A gloved finger works this toggle switch handle, so give it at least 22 mm of grip. It goes on a hard steel tang 2 mm thick. From the handle's mouth inwards, the tang is 4.5 mm wide for 11 mm, ends there in square shoulders, narrows to 2.7 mm for 1.1 mm, then finishes as a 3.5 mm pilot at 14 mm.

The handle is pressed on in one straight stroke and must never come off. Its mouth is 5.8 mm above the lever's pivot; the fixed bushing's flat top is 3.3 mm above the same pivot, and the lever tilts 19 degrees each way. A panel nut with an 11 mm bore has to pass over the handle afterwards.

Allow for 100 N near the free end, in any direction. It is seen and touched daily. We make 200,000 a year.

Zinc suits both the shape and the joint: it die casts with its socket in place, and it is soft enough for the tang to form. Polish and chrome give the touched surface.

The handle is 25.8 mm long and swells from 6.3 mm at the mouth to 9.3 mm near the end, so a finger finds the end and the 11 mm nut still passes. At 19 degrees the mouth's low edge stays about 1.25 mm above the bushing.

The socket is a stepped groove, 4.5 mm wide and then 3.5 mm for the pilot. As cast, the wide part stops 0.88 mm short of the shoulders' final place. Pressing home drives those two ledges into the tang's notches, whose area matches the displaced zinc. The hard tang also sizes the groove's draft away.

A tapered 3.4 mm core, 20 mm deep, takes metal out of the thick end.

The part in OpenSCAD (millimetres):

```openscad
// Handle. Zinc die casting. As it is pressed home, the hard tang sizes the drafted grooves, and its shoulders drive two ledges into the gullets.

$fn = 96;

DRAFT = 1;
CORE_DRAFT = 1.5;
LEVER_W = 4.5;
LEVER_T = 2;
HANDLE_L = 25.8;
HANDLE_D = [6.3, 9.3];
HANDLE_R = 0.4;
// from the handle's mouth to the tang's shoulders, and the pilot beyond them
TANG_L = 11;
PILOT_W = 3.5;
PILOT_L = 3;
TANG_LEAD = 0.5;
// the shoulders clinch the handle's zinc into these notches
GULLET_W = 2.7;
GULLET_L = 1.1;
GULLET_R = 0.3;
// the handle's cored hole
CORE_D = 3.4;
CORE_L = 20;
clinched = true;    // drawn as pressed home on the tang; for the die, false gives the casting, with drafted grooves and no undercuts
eps = 0.01;

ledge = clinched ? TANG_L : TANG_L - GULLET_L * (PILOT_W - GULLET_W) / (LEVER_W - PILOT_W);
small = HANDLE_D[0] / 2;
large = HANDLE_D[1] / 2;
lean = asin((large - small) / (HANDLE_L - large));

function arc(centre, r, from, to, steps) = [
    for (i = [0:steps])
        let (a = from + (to - from) * i / steps)
        centre + r * [cos(a), sin(a)]
];

module body() {
    // angle of the flank between the mouth and the domed end
    flank = atan2(large * cos(lean) - small, HANDLE_L - large * (1 + sin(lean)));
    mouth = [small - HANDLE_R * (1 - sin(flank)) / cos(flank), HANDLE_R];

    rotate_extrude()
        polygon(concat(
            [[0, 0]],
            arc(mouth, HANDLE_R, -90, -flank, 24),
            arc([0, HANDLE_L - large], large, -lean, 90, 32)
        ));
}

module core() {
    translate([0, 0, -eps])
        cylinder(
            h = CORE_L + eps,
            r1 = CORE_D / 2 + eps * tan(CORE_DRAFT),
            r2 = CORE_D / 2 - CORE_L * tan(CORE_DRAFT)
        );
}

module groove(width, depth, draft) {
    mouth = [width, LEVER_T] + 2 * eps * tan(draft) * [1, 1];
    end = [width, LEVER_T] - 2 * depth * tan(draft) * [1, 1];

    translate([0, 0, -eps])
        linear_extrude(height = depth + eps, scale = [end[0] / mouth[0], end[1] / mouth[1]])
            square(mouth, center = true);
}

module ledges() {
    for (side = [-1, 1])
        translate([side * (GULLET_W + GULLET_L) / 2, 0, TANG_L + GULLET_L / 2])
            rotate([90, 0, 0])
                linear_extrude(height = LEVER_T + 2 * eps, center = true)
                    offset(r = GULLET_R)
                        square(GULLET_L - 2 * GULLET_R, center = true);
}

module handle() {
    difference() {
        body();

        // Cored hole, with stepped grooves for the tang and its pilot
        core();
        for (step = [[LEVER_W, ledge], [PILOT_W, TANG_L + PILOT_L + TANG_LEAD]])
            groove(step[0], step[1], clinched ? 0 : DRAFT / 2);
    }

    if (clinched)
        ledges();
}

handle();
```
